- Job: one of two uprights that carry the rear of a mascot robot's body above its chassis rails.
- Datum: the middle of the post's foot, on the rail's top face.
- Rail: steel tube 25 mm wide, running fore and aft. It ends 17.5 mm behind the datum.
- Body bearer: steel flat bar 40 mm wide, lying across. Its underside passes 132 mm above the datum and rises forward at 5°.
- Spring beam: steel tube 40 mm long fore and aft and 25 mm high, lying across. Its centre is 32.5 mm ahead of the datum and 116 mm up.
- Loads: up to 600 N down from the bearer, and 320 N up from the spring beam.
- All neighbours are weldable. Indoor use.
- Two a year.

The post joins three steel members, so I make it of weldable mild steel too. Square tube of 25 mm matches the rail's width, and its front face meets the spring beam's rear face, 12.5 mm ahead of the datum.

The beam's pull bends it by 320 N × 32.5 mm = 10.4 N m. With a 2 mm wall and rounded corners the section modulus is about 1,190 mm³, so the stress is 9 MPa, plus some 3 MPa from the bearer's load. Strength does not decide the size. A solid bar would weigh over three times as much for nothing.

Two saw cuts make the piece. The foot is square. The top is mitred by 5° and is 132 mm up on the axis, so the bearer lies flat on it. A square top would leave a 2.2 mm wedge to fill with weld. There are no holes.

The model, in OpenSCAD:

```openscad
// Rear post.

$fn = 96;

TYRE_R = 159;
AXLE_Z = TYRE_R;
// hollow sections to EN 10219
TUBE = 25;
DEEP_TUBE = 40;
TUBE_WALL = 2;
TUBE_R = 4;
RAIL_TOP = AXLE_Z + DEEP_TUBE / 2;
BAR_T = 6;
RAKE = 5;
PLY = 6;
BATTEN = 25;
DECK = 365;
UNDER_DECK = DECK - PLY;
SKIRT_TOP = UNDER_DECK - BATTEN;
BEARER_X = 186;  // rear bearer; this post stands under it

// Height at which a point of the raked body lies.
function raked_z(x, z) = AXLE_Z + (z - AXLE_Z) * cos(RAKE) - x * sin(RAKE);

REAR_POST_L = raked_z(BEARER_X, SKIRT_TOP - BAR_T) - RAIL_TOP;

module rounded_rectangle(width, height, r) {
    offset(r = r)
        square([width - 2 * r, height - 2 * r], center = true);
}

module tube_section(width, height) {
    difference() {
        rounded_rectangle(width, height, TUBE_R);
        rounded_rectangle(width - 2 * TUBE_WALL, height - 2 * TUBE_WALL, TUBE_R - TUBE_WALL);
    }
}

module post(length) {
    difference() {
        linear_extrude(height = length + TUBE)
            tube_section(TUBE, TUBE);
        translate([0, 0, length])
            rotate([0, RAKE, 0])
                translate([-TUBE, -TUBE, 0])
                    cube(2 * TUBE);
    }
}

post(REAR_POST_L);
```
